The oil pan of a gear hobbing machine has a round hole through which the table's iron drum rises. Oil standing in the pan must not run down through the gap. Design the upstand for the hole's edge.

From the drum's axis and the pan's upper face:
- The drum is 1,200 mm in diameter, as cast and painted. The hole is 1,204 mm.
- The pan is 3 mm mild steel, in a front and a rear half that slide in from the sides and meet on a line through the axis. The upstand must come in with them.
- Oil and chips may stand 30 mm deep.
- A sloping chute ends close round the drum, at its lowest 50 mm above the pan.
- No mechanical load; it must stay oil-tight for years.
- Twelve machines a year, each with one complete ring.

Since the pan arrives in halves, the ring does too: two equal half rings, each fitted to its half of the pan on the bench. One piece serves front and rear, which makes 24 a year.

Each is a strip of 3 mm S235, laser cut, rolled to a half circle, and seal welded along its foot. The same steel and thickness as the pan make for an even weld. The inner radius is 602 mm, flush with the hole's edge and 2 mm clear of the drum. That is too little for a rough casting: a sand-cast drum of this size can be 6 mm over on its diameter, which is 3 mm each side, and lie another 3 mm off the axis, so the half rings as drawn can foul it by 4 mm. Before pan and ring are made, the hole must grow to 1,216 mm and the ring's inner radius to 608 mm, which leaves 2 mm even then. The model below still has the inner radius of 602 mm.

The height is 40 mm. That keeps 10 mm above the deepest oil and stays 10 mm below the chute's edge. The strip is about 1,900 mm long before rolling. The ends are square and butt against the other half, where they are welded once both halves are in place.

The part in CadQuery (millimetres):

```python
"""Drum collar."""

import cadquery as cq

DRUM_R = 600
PAN_SHEET = 3
PAN_COLLAR = 40
PAN_GAP = 2


def make_drum_collar():
    inner = DRUM_R + PAN_GAP
    outer = inner + PAN_SHEET
    return (
        cq.Workplane("XY")
        .moveTo(outer, 0)
        .threePointArc((0, outer), (-outer, 0))
        .lineTo(-inner, 0)
        .threePointArc((0, inner), (inner, 0))
        .close()
        .extrude(PAN_COLLAR)
    )


result = make_drum_collar()
```
